This ring gives a small toy car its grip, on classroom floors and in sunny yards, and pupils stretch it onto the wheel with their fingers. The wheel's groove, measured from its mid-plane, has a seat 17.2 mm across that reaches 1 mm to each side, then slopes out to rims of 18.2 mm at 1.5 mm; the axle should run 11.5 to 12 mm above the floor. Each one carries up to 30 N when someone leans on the car, the driven pair together pull with up to 0.44 N, and the year's need is 16,000.

Sunlight and stretch together crack many rubbers, so I choose EPDM, which stands both.

The bore is 16.4 mm, 4.7% under the seat, so the ring grips the wheel without glue. To pass the 18.2 mm rim it stretches by 11%, which fingers can manage. Its inner edges slope like the groove, so it centres itself.

The ring is 3 mm wide, as wide as the groove's mouth, and 23 mm across as moulded. Stretched on its seat it grows to about 23.6 mm, which puts the axle 11.8 mm up. The tread is a half round of 1.5 mm radius, so only a narrow band touches a hard floor.

Every diameter runs out freely from the mid-plane. Two like mould halves can therefore press it, with no core to strip it from.

The model, in build123d:

```python
"""Tyre."""

from build123d import *

tyre_d, tyre_w = 23, 3
tyre_stretch = 0.8  # the bore is 4.7% under its seat
hub_d = 18.2
groove_d, groove_w = 17.2, 2  # the tyre's seat

seat, shoulder = (groove_d - tyre_stretch) / 2, (hub_d - tyre_stretch) / 2
crest = tyre_d / 2
with BuildPart() as tyre:
    with BuildSketch(Plane.XZ):
        with BuildLine():
            Polyline((crest - tyre_w / 2, tyre_w / 2), (shoulder, tyre_w / 2), (seat, groove_w / 2),
                     (seat, -groove_w / 2), (shoulder, -tyre_w / 2), (crest - tyre_w / 2, -tyre_w / 2))
            ThreePointArc((crest - tyre_w / 2, -tyre_w / 2), (crest, 0), (crest - tyre_w / 2, tyre_w / 2))
        make_face()
    revolve(axis=Axis.Z)

result = tyre.part
```
